Upper pivot of a binocular hinge, 4,000 a year. Depths are from the outer face of the left arm.

The bush is fixed in the left arm's knuckle: 9.00 mm bore, 1.6 mm thick. A 1.5 mm dowel, 5.8 mm off the axis and standing 1.4 mm proud of the face, is there to stop it turning. The right arm's knuckle turns on it: a 60° conical seat, 8.6 mm across at 1.9 mm deep, narrowing to a 7.0 mm bore that continues through the parts below.

An M5 screw from below pulls the bush down with 370 N; its tip ends 8.5 mm deep, and it needs at least 5 mm of thread. From above, another M5 screw, reaching 5.1 mm deep, holds a cap.

The pivot must have no side play, even as it wears. It takes 400 N sideways when the hinge is forced, and up to 0.6 N·m of friction. It is greased.

A cylinder in a bore always has play, so the bearing is a 60° cone that the screw keeps pulling into its seat. Slight wear is taken up as the screw draws the arm inward and the cone follows. Pushed sideways with 400 N, the cone tries to climb with 400 × tan 30° = 230 N, less than the screw's 370 N, provided the cone takes most of that.

Phosphor bronze runs well when greased. The bush is turned with cone and press seat in one chucking. The seat, 9.02 mm across, is only about 1.5 mm long, so a 14.4 × 0.8 mm flange, clamped on the arm, keeps it square. A 1.55 mm hole in the flange takes the dowel; 0.6 N·m puts 103 N on it.

Below the cone a 6.8 mm stub runs down to 14.5 mm, which gives the lower screw 6 mm of thread. One M5 thread right through serves both screws. The stub's 0.9 mm wall sees about 22 MPa.

The model, in FreeCAD:

```python
"""Tapped bush. The upper bush is tapped M5, the lower one is plain."""

import math
import FreeCAD as App
import Part
from FreeCAD import Vector

TOP = 1
BOTTOM = -1
EDGE = 0.25
PLATE_T = 3.5
LAP_T = 1.6
STUB_D = 6.8
BUSH_D = 9
BUSH_TIGHT = 0.02
BUSH_FLANGE = 14.4
BUSH_T, BUSH_L = {TOP: 0.8, BOTTOM: 1.2}, {TOP: 14.5, BOTTOM: 7}
CONE_D, CONE_ANGLE = 8.6, 60  # the seat's mouth, and its included angle
SHIM_T = {TOP: 0, BOTTOM: 0.3}
DOWEL_AT = 5.8
DOWEL_FREE = 1.55
M5 = 5
M5_FREE = 5.3


def revolved(*points):
    """A solid of revolution about z, from points (diameter, z)."""
    ends = [(0, points[-1][1]), (0, points[0][1])]
    profile = [Vector(d / 2, 0, z) for d, z in [*points, *ends, points[0]]]
    return Part.Face(Part.makePolygon(profile)).revolve(Vector(0, 0, 0), Vector(0, 0, 1), 360)


def bush_shank(end):
    """From the tip to the flange: stub, cone and press seat."""
    cone = lambda d: (d, LAP_T - PLATE_T - SHIM_T[end] + (d - CONE_D) / 2 / math.tan(math.radians(CONE_ANGLE / 2)))
    return [(STUB_D - 2 * EDGE, -BUSH_L[end]), (STUB_D, EDGE - BUSH_L[end]), cone(STUB_D), cone(BUSH_D + BUSH_TIGHT), (BUSH_D + BUSH_TIGHT, 0)]


def hole(d, x=0):
    """A drill of diameter d through the whole bush, at x."""
    return Part.makeCylinder(d / 2, BUSH_L[end] + BUSH_T[end] + 2, Vector(x, 0, -BUSH_L[end] - 1))


end = TOP

flange = Part.makeCylinder(BUSH_FLANGE / 2, BUSH_T[end])

result = revolved(*bush_shank(end)).fuse(flange).removeSplitter()
result = result.cut(hole(M5 if end == TOP else M5_FREE))
result = result.cut(hole(DOWEL_FREE, -DOWEL_AT))

Part.show(result)
```
